In a robot's wrist, this shaft lies on the bend axis and passes the tool's rotation from a crown wheel to a pair of mitre gears. Measure from the wrist's middle, right positive. Four bearings, 15 × 28 × 7, sit on it, starting at −47, −27, 31.5 and 40. The crown wheel's hub, bore 14.98 with a keyway for a 5 mm key, fills −40 to −27.5. The mitre gear, bore 15, runs from 13 to 31 and has a Ø5 cross hole at 26. The second mitre gear faces the shaft at right angles and comes to within 11.7 of its axis. Peak torque is 24 N·m, either way, in grease. The yearly number is 200.

All that sits on the shaft has a 15 mm bore, so it is Ø15.01 at both ends, ground in one holding to keep the bearings in line. Between them a Ø17.4 collar, from −20 to 13, gives the inner left bearing and the mitre gear a shoulder each, and clears the second mitre gear by 3 mm. Overall length is 94, flush with the outer bearings.

The crown wheel's key is 12 long. Alone it would carry 3.2 kN on about 14 mm², some 230 MPa, so the 0.03 mm press fit has to share the load.

The mitre gear gets a cross pin. Through a reamed Ø5 hole, the pin takes 1.6 kN on each side, 82 MPa. The hole leaves the shaft a torsional modulus of about 475 mm³, hence 50 MPa before the hole's edges raise it. Since the torque reverses, I choose 42CrMo4 for its fatigue strength.

CAD program (build123d, mm):

```python
"""Cross shaft."""

import math
from collections import namedtuple
from build123d import *

SEAT = 0.01  # added to the diameter of a journal
PITCH = {3: 0.5, 4: 0.7, 5: 0.8, 6: 1, 8: 1.25, 10: 1.5, 12: 1.75, 14: 2}
KEY = {4: (4, 2.5, 1.8), 5: (5, 3, 2.3), 6: (6, 3.5, 2.8), 8: (7, 4, 3.3)}  # DIN 6885: height, depth in shaft, depth in hub
Bearing = namedtuple("Bearing", "bore outside width")
B6902 = Bearing(15, 28, 7)
SWING_HALF = 27
MITRE_FRONT = 13
MITRE_PIN, MITRE_PIN_AT = (5, 22), 26  # through the soft hub, so that the rim under the teeth stays whole
DOME_BEARING = 40


def polar(r, angle, about=(0, 0)):
    return about[0] + r * math.cos(math.radians(angle)), about[1] + r * math.sin(math.radians(angle))


def outline(points):
    """A closed figure. A third number rounds its corner, or chamfers it if negative."""
    with BuildSketch(mode=Mode.PRIVATE) as figure:
        area = sum(a[0] * b[1] - b[0] * a[1] for a, b in zip(points, [*points[1:], points[0]]))
        Polygon(*[p[:2] for p in (points if area > 0 else points[::-1])], align=None)
        for x, y, size in (p for p in points if len(p) > 2 and p[2]):
            corner = figure.vertices().sort_by_distance((x, y, 0))[0]
            fillet(corner, size) if size > 0 else chamfer(corner, -size)
    return figure.sketch


def slot(length, width, about=(0, 0), turn=0):
    with BuildSketch(mode=Mode.PRIVATE) as figure:
        with Locations(about):
            SlotOverall(length, width, rotation=turn)
    return figure.sketch


def turned(profile, place=Plane.XY, mode=Mode.ADD):
    """Revolves a profile of (r, z) about the z of a place."""
    plane = place if isinstance(place, Plane) else Plane(place)
    revolve(Plane(plane.origin, plane.x_dir, -plane.y_dir) * outline(profile), Axis(plane.origin, plane.z_dir), mode=mode)


def pad(sketch, plane, height, draft=0, edge=0, mode=Mode.ADD):
    """Extrudes a sketch along the plane's normal, or against it if height is negative; edge rounds the far end."""
    way = plane.z_dir * math.copysign(1, height)
    with BuildPart(mode=Mode.PRIVATE) as feature:
        for face in (plane * sketch).faces():
            extrude(face if face.normal_at().dot(way) > 0 else -face, abs(height), taper=draft)
        if edge:
            fillet(feature.faces().sort_by(Axis(plane.origin, way))[-1].edges(), edge)
    add(feature.part, mode=mode)


def cut(sketch, plane, height, draft=0, edge=0):
    pad(sketch, plane, height, draft, edge, Mode.SUBTRACT)


Holes = namedtuple("Holes", "places d depth kind through head", defaults=("plain", False, None))
Keyseat = namedtuple("Keyseat", "shaft width start length")


def tap_drill(size):
    return round(size - PITCH[size] + 0.001, 1)


def drill_depth(holes):
    """How deep the full diameter is drilled."""
    return holes.depth + (0 if holes.through else {"tap": 3 * PITCH.get(holes.d, 0), "ream": 1.5}.get(holes.kind, 0))


def drill(*patterns):
    for holes in patterns:
        r, deep = holes.d / 2, drill_depth(holes)
        profile = [(0, 0), (r, 0), (r, -holes.depth)]
        if holes.kind == "sink":
            profile[1:2] = [(holes.head / 2, 0), (r, r - holes.head / 2)]
        elif holes.head:
            profile[1:2] = [(holes.head[0] / 2, 0), (holes.head[0] / 2, -holes.head[1]), (r, -holes.head[1])]
        if deep > holes.depth:
            r = tap_drill(holes.d) / 2 if holes.kind == "tap" else r - 0.1
            profile += [(r, -holes.depth), (r, -deep)]
        profile.append((0, -deep - (0 if holes.through or holes.kind == "flat" else 0.6 * r)))
        with BuildPart(mode=Mode.PRIVATE) as hole:
            turned(profile)
        with Locations(*holes.places):
            add(hole.part, mode=Mode.SUBTRACT)


def key_place(seat):
    """On the keyseat's floor, x along the shaft and z outward."""
    return Plane((seat.shaft / 2 - KEY[seat.width][1], 0, seat.start + seat.length / 2), (0, 0, 1), (1, 0, 0)).location


def keyseats(*seats):
    for seat in seats:
        cut(slot(seat.length, seat.width), Plane(key_place(seat)), KEY[seat.width][0])


def upright(r, angle, z):
    """Faces outward on a drum whose axis runs along z."""
    return Plane((*polar(r, angle), z), (0, 0, 1), (*polar(1, angle), 0)).location


CROSS_R, CROSS_END, CROSS_COLLAR = (B6902.bore + SEAT) / 2, DOME_BEARING + B6902.width, B6902.width - SWING_HALF
CROSS_SHAFT = [(0, -CROSS_END), (CROSS_R, -CROSS_END, -0.5), (CROSS_R, CROSS_COLLAR), (8.7, CROSS_COLLAR, -0.3), (8.7, MITRE_FRONT, -0.3), (CROSS_R, MITRE_FRONT), (CROSS_R, CROSS_END, -0.5), (0, CROSS_END)]
CROSS_KEY = Keyseat(B6902.bore, 5, 0.5 - DOME_BEARING, 12)
MITRE_BORE = B6902.bore


def pin_hole(d):
    """Across a mitre gear's hub, or its shaft."""
    return Holes([upright(d / 2, 0, MITRE_PIN_AT)], MITRE_PIN[0], d, "ream", True)


SHAFT_PIN_HOLE = pin_hole(MITRE_BORE + 1)

with BuildPart() as shaft:
    turned(CROSS_SHAFT)
    keyseats(CROSS_KEY)
    drill(SHAFT_PIN_HOLE)

result = shaft.part
```
